We need a removable cover for the electronics end of a robot's wrist joint, 400 a year. Take z along the joint's axis and x towards its side port. The housing's rim is a slanted plane, z = 100 + x·tan 23°. Seen along the axis it's a circle of 52.5 mm radius, centred at x = -1. A sponge seal needs a 0.8 mm gap there.

Inside the rim are four flat seats, in pockets 18 mm wide whose 3.5 mm corner radii leave 11 mm flat, and 50 mm from the rim's centre, at 80, 135, 225 and 280° from x. Each has a countersunk M3 clearance hole 6.5 mm below the rim, and ends 6.5 mm below that hole. Under the cover, an 80 mm board reaches z 117 and cable loops reach z 149 near the axis and z 147 at x 28. The screwed ends of a metal cable bridge reach z 135 at x 9, up to 37 mm to each side of the axis. Expect splashes, dust and knocks, and frequent removal for service.

The cover has to clear the cable loops, close a slanted rim and come off often. I mould it in flame-retardant PC-ABS as a dome with a nominal 3 mm wall. Its crown is at z 159, which leaves about 5 mm over the loops.

Four tongues run down inside the rim to the flat seats, so the screws go in from the side and no boss crosses the seal. Each tongue is 10 mm wide at its tip and grows wider and thicker towards the dome, which lets it leave the mould. Its tip stands 0.12 mm off the seat and stops 0.5 mm short of the seat's end.

The 3.9 mm holes for M3 threaded inserts lie across the mould's opening direction. I drill them afterwards, so the mould needs no side cores. The edge is cut parallel to the rim, 0.8 mm above it, for the sponge. The crown is slightly dished, and a shallow recess runs down the back.

The model, in CadQuery:

```python
"""J5 cap."""

from math import cos, radians, sin, tan
import cadquery as cq

# rings of the skin: (height, radius, shift, slant)
BARREL_TOP = (100, 52.5, -1, 23)
DOME = [(115, 50, -1, 20), (135, 44, -1, 13), (151, 34.5, -1, 8)]
CROWN, TONGUE = (159, 23), (10, 90)
CROWN_SLANT = 5
CROWN_STEP = 1.3
CROWN_DISH = 1.2  # how deep the crown is dished inside its rim


def polar(r, angle):
    return r * cos(radians(angle)), r * sin(radians(angle))


CAP_WALL, CAP_SCREW_ANGLES, CAP_SCREW_DROP = 3, (80, 135, 225, 280), 6.5
GASKET = 0.8
TAB_WIDTH = 10
TAB_THICK = 2.1
TAB_INSET = 2.5
TAB_TIP = 6


def ring_plane(z, r, shift, slant):
    c, s = polar(1, slant)
    return cq.Plane(origin=(shift, 0, z + shift * tan(radians(slant))), xDir=(c, 0, s), normal=(-s, 0, c))


def ring_point(row, angle, inset=0):
    z, r, shift, slant = row
    x, y = polar(r - inset, angle)
    return cq.Vector(x + shift, y, z + (x + shift) * tan(radians(slant)))


def loop(points):
    edge = cq.Edge.makeSpline(points, periodic=True, parameters=list(range(len(points) + 1)))
    return cq.Wire.assembleEdges([edge])


def lofted(rings, inset=0):
    wires = [loop([ring_point(row, 15 * k, inset) for k in range(24)]) for row in rings]
    return cq.Workplane(obj=cq.Solid.makeLoft(wires))


def crown_rings():
    """The rounded edge between the cap's step and its flat."""
    (z, r, shift, slant), (high, flat) = DOME[-1], CROWN
    z, r = z + 1, r - 0.8 - CROWN_STEP
    return [
        (z, r, shift, slant),
        (z + (high - z) * 0.72, r + (flat - r) * 0.5, shift, CROWN_SLANT + 0.5),
        (high, flat, shift, CROWN_SLANT),
    ]


def cap_skin():
    rings, (half, low) = [BARREL_TOP] + DOME, TONGUE
    z, r, shift, slant = rings[-1]
    lip, wide = ring_point(rings[-1], 180).z, r
    side = [
        (half, low + half),
        (half * 1.1, lip - wide * 0.25),
        (half * 1.3, lip - wide * 0.13),
        (wide * 0.85, lip + wide * 0.13),
    ]
    tongue = (
        cq.Workplane("YZ", origin=(-5, 0, 0))
        .moveTo(*side[0])
        .bezier(side[1:], includeCurrent=True)
        .lineTo(wide * 0.85, lip + wide * 0.6)
        .lineTo(-wide * 0.85, lip + wide * 0.6)
        .lineTo(-wide * 0.85, lip + wide * 0.13)
        .bezier([(-y, h) for y, h in side[-2::-1]], includeCurrent=True)
        .threePointArc((0, low + 0.5), (half, low + half))
        .close()
        .extrude(-120)
    )
    shell = lofted(rings).cut(tongue)
    floor = lofted([(rings[0][0] + 3, *rings[0][1:]), *rings[1:-1], (z + 1, r - 0.8, shift, slant)], CROWN_STEP)
    high, flat = CROWN
    dish = lofted([
        (high - CROWN_DISH * down, flat * part, shift, CROWN_SLANT)
        for down, part in ((1, 0.7), (0.6, 0.85), (-0.3, 1))
    ])
    crown = lofted(crown_rings()).cut(dish)
    return shell.union(floor).union(crown)


def cap_screw_planes():
    """On the flat seats inside the housing's rim, against which the cap's tabs are screwed."""
    planes = []
    for angle in CAP_SCREW_ANGLES:
        p = ring_point(BARREL_TOP, angle, TAB_INSET)
        # z points outward, x up
        planes.append(cq.Plane(origin=(p.x, p.y, p.z - CAP_SCREW_DROP), xDir=(0, 0, 1), normal=(*polar(1, angle), 0)))
    return planes


def cap_room(wall=CAP_WALL):
    (z, r, shift, slant), (high, flat) = BARREL_TOP, CROWN
    rings = [(z - 1, r - wall, shift, slant)]
    for row, drop, more in zip(DOME, (0.2, 0.45, 0.7), (1, 0.95, 1.05)):
        rings.append((row[0] - drop * wall, row[1] - wall * more, *row[2:]))
    rings.append((high - wall * 0.9 - CROWN_DISH * 0.75, flat, DOME[-1][2], CROWN_SLANT))
    return lofted(rings)


def cap_tab(at):
    """A tongue that runs down from the dome to its seat in the housing."""
    wires = []
    for x, half, outer, inner in (
        (-TAB_TIP, TAB_WIDTH / 2, -0.12, -TAB_THICK),
        (65, TAB_WIDTH / 2 + 1, 0.5, -TAB_THICK - 0.8),
    ):
        points = [(x, -half, outer), (x, half, outer), (x, half, inner), (x, -half, inner)]
        wires.append(cq.Wire.makePolygon([at.toWorldCoords(p) for p in points], close=True))
    return cq.Workplane(obj=cq.Solid.makeLoft(wires, True))


# everything above the seam
above_seam = (
    cq.Workplane(ring_plane(*BARREL_TOP))
    .workplane(offset=GASKET)
    .box(400, 400, 250, centered=(True, True, False))
)


def cap_tabs():
    """Each tab's root in the dome, and its blade below the seam."""
    inside, tabs = cap_room(CAP_WALL - 1), cq.Workplane()
    for at in cap_screw_planes():
        tab = cap_tab(at)
        tabs.add(tab.intersect(above_seam).intersect(inside))
        tabs.add(tab.cut(above_seam))
    return tabs


result = cap_skin().intersect(above_seam).cut(cap_room()).union(cap_tabs())

# holes for the inserts
for at in cap_screw_planes():
    result = result.cut(cq.Workplane(at).circle(3.9 / 2).extrude(-TAB_THICK - 0.5))
```
